We need the corner upright of a small bedside chest, which also serves as its leg. The same piece stands at the front left and, turned half round, at the rear right, so 10,000 a year.

Measure from the floor. The chest's top board lies on the post at 585 mm. Cross rails meet its inner side face with their undersides at 55, 297, 432 and 567 mm. They are 18 mm high and start flush with the post's outer face; the rear ones are only 16 mm deep. Side rails at the same levels meet the face that looks along the chest's depth. They are 18 mm wide, flush with the post on both sides, and 30 mm high, except the top one at 18 mm.

The post carries up to 270 N downward. If the foot catches while the full chest is dragged, it takes 160 N sideways. Heated bedroom, bare feet and vacuum cleaners.

The top board fixes the length at 585 mm and the side rails fix the width at 18 mm; the depth is mine to choose. I use planed pine strip, sawn to length and bored in a jig, with 1.5 mm rounded corners.

Both sets of rails arrive at the same heights, so their dowel holes could meet inside the post. The cross rails get one 8 mm hole each, 12 mm deep, which leaves a third of the width. It is centred 8 mm from the outer face, in the middle of the 16 mm rails. The side rails get 6 mm holes 11 mm deep: two for each tall rail, 16 mm apart against twisting, and one for the top rail. With a post 25 mm deep, 2 mm of wood remains between the two sets.

The worst section is at the lowest cross hole. There 160 N x 64 mm over about 965 mm³ gives 11 MPa, which sound pine bears.

CAD program (CadQuery, mm):

```python
"""Left post."""

import cadquery as cq

POST_H = 585
POST_W, POST_D, POST_R = 18, 25, 1.5
RAIL_H = 18
RAIL_D = 16  # rear cross rails and runners come from one strip
LEVELS = (55, 297, 432, 567)  # undersides of the rails
CROSS_DOWEL, CROSS_SEAT = 8, 12  # diameter, and depth in the post or side rail
SIDE_DOWEL, SIDE_SEAT, SIDE_DOWELS = 6, 11, (7, 23)  # the same, and heights in a side rail
POST_DOWELS = [z + up for z in LEVELS[:3] for up in SIDE_DOWELS] + [LEVELS[3] + RAIL_H / 2]
hand = 1

cross_holes = (
    cq.Workplane("YZ", origin=(hand * POST_W / 2, 0, 0))
    .pushPoints([((RAIL_D - POST_D) / 2, z + RAIL_H / 2) for z in LEVELS])
    .circle(CROSS_DOWEL / 2)
    .extrude(-hand * CROSS_SEAT)
)
side_holes = (
    cq.Workplane("XZ", origin=(0, POST_D / 2, 0))
    .pushPoints([(0, z) for z in POST_DOWELS])
    .circle(SIDE_DOWEL / 2)
    .extrude(SIDE_SEAT)
)

piece = (
    cq.Workplane("XY")
    .box(POST_W, POST_D, POST_H, centered=(True, True, False))
    .edges("|Z")
    .fillet(POST_R)
    .cut(cross_holes)
    .cut(side_holes)
)

result = piece
```
